A 1.5 mm sheet tray with a cable chain on it runs alongside a base profile and must be carried from the profile's side, with its underside no more than 7 mm above the table. The profile has a slot for M4 nuts 10 mm above the table; the tray has 3.4 mm holes in pairs 12 mm apart, 17 mm out from the profile, and its load line lies 37.5 mm out, where someone may pull up or push down with 100 N. Two supports serve each machine, which makes 600 a year.

The tray wants threads from above, in a support less than 7 mm high. Thin sheet would give too little thread, so the arm is milled from 6061-T6 as a small angle 24 mm wide.

The foot is 5.5 mm high and lies on the table, which takes a push from above. It gives an M3 x 6 screw 4.5 mm of thread. It also stays 1 mm below the heads of the M4 screws, which are 7 mm across and sit 10 mm up. The foot reaches 48 mm out, past the load line.

An upward pull works on the leg, 4 mm thick and 18 mm high. At its two screw holes 15 mm of width is left: 100 x 37.5 / (15 x 4² / 6) = 94 MPa, well under the 240 MPa yield.

Both pairs of holes are 12 mm apart. The arm is black anodised.

The part in build123d (millimetres):

```python
"""Tray arm."""

from build123d import *

M3 = 3
M4_CLEAR = 4.5
PROFILE_W = 40
PROFILE_H = 20
TRAY_Z = 5.5
TRAY_ARM_L, TRAY_ARM_W, TRAY_ARM_H, TRAY_ARM_T, TRAY_ARM_PITCH = 48, 24, 18, 4, 12
EAR_SCREW_X = 37
CORNER = (Align.MIN, Align.MIN)


def on(plane, points):
    return [plane.location * Pos(*p) for p in points]


with BuildPart() as arm:
    with BuildSketch(Plane.XZ):
        Rectangle(TRAY_ARM_L, TRAY_Z, align=CORNER)
        Rectangle(TRAY_ARM_T, TRAY_ARM_H, align=CORNER)
    extrude(amount=TRAY_ARM_W / 2, both=True)
    with Locations(*on(Plane.YZ, [(s * TRAY_ARM_PITCH / 2, PROFILE_H / 2) for s in (-1, 1)])):
        Hole(M4_CLEAR / 2)
    with Locations(*[(EAR_SCREW_X - PROFILE_W / 2, s * TRAY_ARM_PITCH / 2) for s in (-1, 1)]):
        Hole(M3 / 2)

result = arm.part
```
